Three spur gears run in grease on the side of a robot's wrist, and they need a cover.

The datum is the top gear's axis on the housing's flat face. That face reaches from 64 mm above to 148 mm below and is at most 146 mm wide, narrowing to both ends. The gears are 52, 68 and 52 mm across, at 0, 56 and 112 mm below, and their teeth reach 19 mm off the face. The middle one's hub, 56 mm across, stands 27 mm off, and its screw head 31 mm.

Round the lowest axis a bearing sleeve's 64 mm rim lies flush in the face, in a 65 mm recess. Nothing else stops the sleeve from working out.

M6 threads, 13 mm deep, at (across, up): 0, 52; ±55, 5; ±61, −52; ±56, −112.

New grease is pumped in from below, so the old must have a way out here. The wrist is IP67 and gets knocked by sheet metal. 150 a year.

A deep, kite-shaped shell at 150 a year is a simple sand casting. A356 keeps it light at the end of the arm. It is cast open side up, with 2° of draft inside, and only the joint face and holes are machined.

The room is 33 mm deep, 2 mm more than the highest screw head, under a 5 mm crown. The outside slopes in toward the crown, so sheet metal glances off.

The opening ends 141 mm below the top axis. The sleeve's rim reaches 144 mm, so the cover's rim overlaps it and keeps it in.

The rim is broad at the top and sides, which gives the sealing compound a wide land. At the lower end it is only 7 mm, and the sleeve's recess leaves 3.5 mm of that, so the compound must run unbroken outside the recess. Its seven screws sit in 12 mm counterbores that leave 10 mm under each head, so short screws do. An M6 outlet in the crown, 22 mm above the top axis, lets old grease out.

CAD program (FreeCAD, mm):

```python
"""Gear cover. x runs across, z up and y out of the housing; the top gear's axis is at x = z = 0, and the housing's face at y = 82."""

import math
import FreeCAD as App
import Part
from FreeCAD import Vector

LEFT = Vector(0, 1, 0)


def both_sides(half):
    """An outline that is symmetric about x = 0, from the half with positive x."""
    return half + [(-x, z, *r) for x, z, *r in reversed(half) if x]


CLEARANCE = {3: 3.4, 4: 4.5, 5: 5.5, 6: 6.6, 8: 9, 10: 11, 12: 13.5, 16: 17.5}
OUTLET_SCREW = (6, 6)
MODULE = 2
SPUR_TEETH, WRIST_IDLER_TEETH = 24, 32
CHEEK_Y = (57, 82)
SWING_FACE = -148
WRIST_IDLER_Z = -MODULE * (SPUR_TEETH + WRIST_IDLER_TEETH) / 2
LAY_Z = 2 * WRIST_IDLER_Z
KITE = both_sides([(32, 64, 14), (68, 10, 30), (73, -60, 60), (65, SWING_FACE)])
KITE_ROOM = both_sides([(30, 38, 22), (44, -56, 40), (31, SWING_FACE + 7, 24)])
COVER_RIM, COVER_HEIGHT, COVER_ROOM = 12, 38, 33
COVER_HOLES = [(0, CHEEK_Y[1], 52)] + [(j * x, CHEEK_Y[1], z) for x, z in ((55, 5), (61, -52), (56, LAY_Z)) for j in (1, -1)]
GEAR_COVER_OUTLET = (0, CHEEK_Y[1] + COVER_HEIGHT, 22)


def outline(points, y, inset=0):
    """A wire through (x, z) points at y; a third number rounds that corner. Only an outline with all its corners rounded can be inset."""
    corners = []
    for k, (x, z, *radius) in enumerate(points):
        corner = Vector(x, y, z)
        if not radius:
            corners.append([corner])
            continue
        before, after = points[k - 1], points[(k + 1) % len(points)]
        a = (Vector(before[0], y, before[1]) - corner).normalize()
        b = (Vector(after[0], y, after[1]) - corner).normalize()
        half_angle = a.getAngle(b) / 2
        inward = (a + b).normalize()
        r = radius[0]
        centre = corner + inward * (r / math.sin(half_angle))
        tangent = r / math.tan(half_angle)
        spokes = [(corner + a * tangent - centre) * (1 / r), inward * -1, (corner + b * tangent - centre) * (1 / r)]
        corners.append([centre + spoke * (r - inset) for spoke in spokes])
    edges = []
    for k, corner in enumerate(corners):
        if len(corner) == 3:
            edges.append(Part.Arc(*corner).toShape())
        edges.append(Part.LineSegment(corner[-1], corners[(k + 1) % len(corners)][0]).toShape())
    return Part.Wire(edges)


def gear_cover_casting():
    rim, crown = ([(across * x, along * z - shift, *r) for x, z, *r in KITE] for across, along, shift in ((0.994, 0.996, 0.15), (0.68, 0.92, 8)))
    cover = Part.makeLoft([outline(points, CHEEK_Y[1] + rise) for rise, points in ((0, KITE), (COVER_RIM, rim), (COVER_HEIGHT, crown))], True, True)

    ceiling = CHEEK_Y[1] + COVER_ROOM
    draft = COVER_ROOM * math.tan(math.radians(2))
    room = Part.makeLoft([outline(KITE_ROOM, CHEEK_Y[1]), outline(KITE_ROOM, ceiling, draft)], True, True)
    far_edges = [e for e in room.Edges if all(abs(v.Y - ceiling) < 1e-4 for v in e.Vertexes)]
    return cover.cut(room.makeFillet(3, far_edges))


casting = gear_cover_casting()

cuts = []
for p in COVER_HOLES:
    foot = Vector(*p)
    cuts.append(Part.makeCylinder(CLEARANCE[6] / 2, 12, foot - LEFT, LEFT))
    cuts.append(Part.makeCylinder(12 / 2, COVER_HEIGHT - 10 + 1, foot + LEFT * 10, LEFT))
cuts.append(Part.makeCylinder(OUTLET_SCREW[0] / 2, COVER_HEIGHT - COVER_ROOM + 2, Vector(*GEAR_COVER_OUTLET) + LEFT, LEFT * -1))

result = casting.cut(cuts)
Part.show(result)
```
